Each wheel of our rover has two rims, one on either side of its middle plane, and each rim needs a carrier to the hub. The two carriers lie back to back on the hub, touching at the middle plane.

- **Hub:** 19.9 mm pilot, and five M4 screws on a 36 mm circle.
- **Rim:** a steel band 1.5 mm thick, 163 mm inside, from 23 to 40 mm off the middle plane. It has five pairs of holes for 2 mm rivets, 72° apart. The holes of a pair are 8 mm apart and 35.5 mm off the middle plane. Each pair lies 18° from the nearest hub screw.

The wheel carries 84 N standing, twice that on a jolt, and 290 N in a rare slip off a stone. Drive torque peaks at 25 N m, at worst all through one rim. Sand and grit get everywhere. Mass counts, as the rover is over its limit. Sixteen a year.

Low mass and toughness point to titanium. Grade 2 bends cold, so a 2 mm sheet is laser cut and bent, with an inside radius of 5 mm.

Five spokes run from a flat centre and dish out by about 25°, to reach a rim that starts 23 mm off the middle plane. The pair of carriers then forms a wide V, which braces the wheel against side loads. Tabs 15 mm wide turn parallel to the axle and lie inside the rim for the rivets.

Each spoke tapers from 20 to 12 mm and is forked into two bars of about 4.5 mm, to save mass. At peak torque through one rim, a spoke takes 25 N m / 81 mm / 5 = 62 N. A jolt gives an estimated 190 MPa, against a yield of about 275 MPa; the 290 N slip may bend a spoke.

The 18° offset lets the same part, turned over, put its spokes midway between the other's.

CAD program (build123d, mm):

```python
"""Spoke disc."""

from math import acos, atan2, cos, degrees, hypot, radians, sin, sqrt
from build123d import *

SPOKES = 5
SPOKE_RIVET_D = 2
RIVET_GAUGE = 8
SPOKE_RIVET_HOLE = SPOKE_RIVET_D + 0.1
RING_R = 83
RING_T = 1.5
RING_TO = 40
DISC_T, DISC_R, SPOKE_ROOT_W, SPOKE_TIP_W, SPOKE_BAR, SPOKE_TAB_W = 2, 26, 20, 12, 4.5, 15
SPOKE_DISH, SPOKE_BEND_R, SPOKE_RIVET_AT = 23, 5, 35.5
SPOKE_TAB_R = sqrt((RING_R - RING_T) ** 2 - (SPOKE_TAB_W / 2) ** 2)
HUB_PILOT = 20
HUB_BOLT_R = 18
CLEARANCE = {2.5: 2.9, 3: 3.4, 4: 4.5, 5: 5.5, 6: 6.6}
CUT = Mode.SUBTRACT


def polar(r, angle):
    return r * cos(radians(angle)), r * sin(radians(angle))


def circle_of(r, count, start=0):
    return [polar(r, start + 360 * k / count) for k in range(count)]


def shape_of(corners):
    """A face through corners, counter-clockwise; a third number rounds that corner."""
    if sum(a[0] * b[1] - b[0] * a[1] for a, b in zip(corners, [*corners[1:], corners[0]])) < 0:
        corners = corners[::-1]
    with BuildSketch() as sketch:
        Polygon(*[c[:2] for c in corners], align=None)
        for corner in corners:
            if len(corner) == 3:
                fillet(sketch.vertices().sort_by_distance(corner[:2])[0], corner[2])
    return sketch.sketch


def pear(r0, r1, length):
    """Two circles on the x axis and the tangents between them."""
    a = degrees(acos((r0 - r1) / length))
    (x0, y0), (x1, y1) = polar(r0, a), polar(r1, a)
    with BuildSketch() as sketch:
        with BuildLine():
            ThreePointArc((x0, y0), (-r0, 0), (x0, -y0))
            Line((x0, -y0), (length + x1, -y1))
            ThreePointArc((length + x1, -y1), (length + r1, 0), (length + x1, y1))
            Line((length + x1, y1), (x0, y0))
        make_face()
    return sketch.sketch


def bend(root, width, angle, t, r=None):
    """Adds a bend to the sheet that is being built, and returns the plane in which the sheet goes on.
    root lies on the underside, its origin in the middle of the edge and y leading out; a positive angle folds up."""
    r = r or t
    hinge = Axis(root.from_local_coords((0, 0, t + r if angle > 0 else -r)), root.x_dir * (1 if angle > 0 else -1))
    edge = Face(Wire.make_polygon([root.from_local_coords(p) for p in ((-width / 2, 0, 0), (width / 2, 0, 0), (width / 2, 0, t), (-width / 2, 0, t))]))
    add(Solid.revolve(edge, abs(angle), hinge))
    turned = lambda v: v.rotate(Axis((0, 0, 0), hinge.direction), abs(angle))
    return Plane(hinge.position + turned(root.origin - hinge.position), x_dir=root.x_dir, z_dir=turned(root.z_dir))


def edge_of(plane, x, y, heading):
    """The root of a bend at x, y of a sheet, leading out at that heading."""
    return Plane(plane.from_local_coords((x, y, 0)), x_dir=plane.x_dir.rotate(Axis((0, 0, 0), plane.z_dir), heading - 90), z_dir=plane.z_dir)


def flange(plane, corners, t):
    add(Solid.extrude((plane * shape_of(corners)).face(), plane.z_dir * t))


def strip(width, length, r=0):
    tip = (r,) if r else ()
    return [(-width / 2, 0), (width / 2, 0), (width / 2, length, *tip), (-width / 2, length, *tip)]


def radial(angle, r):
    """On the wheel at that angle and radius: x round it, y along the axle, z outward."""
    return Plane((*polar(r, angle), 0), x_dir=(*polar(1, angle + 90), 0), z_dir=(*polar(1, angle), 0)).location


SPOKE_ANGLES = [360 * k / SPOKES for k in range(SPOKES)]
HUB_BOLT_START = 90 / SPOKES  # so that the disc turned over has its spokes between the other's
HUB_BOLTS = circle_of(HUB_BOLT_R, SPOKES, HUB_BOLT_START)
SPOKE_RIVETS = [radial(a, RING_R - 0.05) * Pos(x, SPOKE_RIVET_AT) for a in SPOKE_ANGLES for x in (-RIVET_GAUGE / 2, RIVET_GAUGE / 2)]

run = SPOKE_TAB_R - DISC_R - SPOKE_BEND_R - DISC_T
dish, length = degrees(atan2(SPOKE_DISH, run)), hypot(SPOKE_DISH, run)
root, tip, bar = SPOKE_ROOT_W / 2, SPOKE_TIP_W / 2, SPOKE_BAR
with BuildPart() as disc:
    corners = [Vector(DISC_R, y).rotate(Axis.Z, a) for a in SPOKE_ANGLES for y in (-root, root)]
    flange(Plane.XY, [(c.X, c.Y) for c in corners], DISC_T)
    Hole(HUB_PILOT / 2 + 0.15)
    with Locations(*HUB_BOLTS):
        Hole(CLEARANCE[4] / 2)
    for a in SPOKE_ANGLES:
        spoke = bend(edge_of(Plane.XY, *polar(DISC_R, a), a), SPOKE_ROOT_W, dish, DISC_T, SPOKE_BEND_R)
        half = [(root, 0), (tip, length - 10), (SPOKE_TAB_W / 2, length - 4), (SPOKE_TAB_W / 2, length)]
        flange(spoke, half + [(-x, y) for x, y in half[::-1]], DISC_T)
        with BuildSketch(spoke):
            add(Pos(0, 9.5) * pear(root - bar - 1, tip - bar, length - 20).rotate(Axis.Z, 90))
        extrude(amount=DISC_T, mode=CUT)
        tab = bend(edge_of(spoke, 0, length, 90), SPOKE_TAB_W, 90 - dish, DISC_T, SPOKE_BEND_R)
        flange(tab, strip(SPOKE_TAB_W, RING_TO - tab.origin.Z, 2), DISC_T)
    with Locations(*SPOKE_RIVETS):
        Hole(SPOKE_RIVET_HOLE / 2, depth=5)

result = disc.part
```
